Please cover the motor that stands in the back of our robot's turret. Wires, chips and other solids of 1 mm and more must stay out, to IP40. The cover carries no load beyond a knock or a leaning hand.

The turret has a flat rim that rises forward at 43.5 degrees. Datum is the rim plane's lower rear end, on the middle plane. The opening starts 48 mm up the slope, and is 304 mm long and 152 mm wide. Six M4 threads lie at 95, 220 and 345 mm up the slope, 87 mm to each side. The motor is upright, its axis 112 mm ahead of the datum. It is 130 mm square up to 180 mm above the datum, and ends at 214 mm with a round cap of 100 mm. The robot's upper arm swings past on the right, so keep within 105 mm of the middle plane. 400 a year.

With no load and 400 a year, a vacuum-formed ABS shell suits: it needs one former and a trimming jig.

The hood is drawn square to its sloping flange. Rear wall and roof then lie at about 45 degrees to the draw and release by themselves. Only the sides need taper, and lean in by 3 degrees. The outer edges are rounded to 28 mm, so the sheet doesn't thin sharply there. It starts at 4.76 mm, and 2.7 mm is taken as the wall after the draw.

Inside, the hood clears the motor by 19 mm behind and above. The sides are closest, about 7 mm at the top of the square part. The flange is 366 mm long and 188 mm wide, which covers the opening and the six screws and stays 11 mm inside the limit beside the arm. The screws go in dry, as thread locker cracks ABS.

The model, in CadQuery:

```python
"""Motor hood. x is forward, y left and z up; the origin lies 232 mm ahead of the datum and 292 mm below it."""

import math
import cadquery as cq

CLEARANCE = 4.5  # for M4

SLOPE_ANGLE = 43.5
c, s = math.cos(math.radians(SLOPE_ANGLE)), math.sin(math.radians(SLOPE_ANGLE))
SLOPE = cq.Plane(origin=(-232, 0, 292), xDir=(c, 0, s), normal=(-s, 0, c))
ACROSS = cq.Plane(origin=(-232, 0, 292), xDir=(0, 1, 0), normal=(c, 0, s))  # looks along the slope
HOOD_WALL, HOOD_REAR, HOOD_TOP, HOOD_HALF, HOOD_ROUND = 2.7, -207, 526, 80, 28
HOOD_BOLTS = [(u, side * 87) for u in (95, 220, 345) for side in (-1, 1)]


def hood_form(inset):
    """The hood's outside, or with an inset its inside, reaching down past the sloping face."""
    half = HOOD_HALF - inset
    low, high = -600, 300
    sides = (
        cq.Workplane(ACROSS)
        .polyline([
            (-half + 0.055 * low, low),
            (half - 0.055 * low, low),
            (half - 0.055 * high, high),
            (-half + 0.055 * high, high),
        ])
        .close()
        .extrude(800, both=True)
    )
    return (
        cq.Workplane("XZ")
        .polyline([
            (HOOD_REAR + inset, 150),
            (250, 150),
            (250, HOOD_TOP + 30 - inset),
            (HOOD_REAR + inset, HOOD_TOP - inset),
        ])
        .close()
        .extrude(150, both=True)
        .intersect(sides)
        .edges()
        .filter(lambda e: e.Center().x < 200 and e.Center().z > 200)
        .fillet(HOOD_ROUND - inset)
    )


# The flange is drawn flat, then laid on the slope
flange = (
    cq.Workplane("XY", origin=(199, 0, 0))
    .box(366, 188, HOOD_WALL, centered=(True, True, False))
    .edges("|Z and <X").fillet(46)
    .edges("|Z and >X").fillet(20)
    .faces(">Z").workplane(origin=(0, 0, 0))
    .pushPoints(HOOD_BOLTS)
    .hole(CLEARANCE)
)

above_slope = cq.Workplane(SLOPE).box(1200, 400, 600, centered=(True, True, False))

hood = (
    hood_form(0)
    .intersect(above_slope)
    .union(cq.Workplane(obj=flange.val().moved(SLOPE.location)))
    .cut(hood_form(HOOD_WALL))
)

result = hood
```
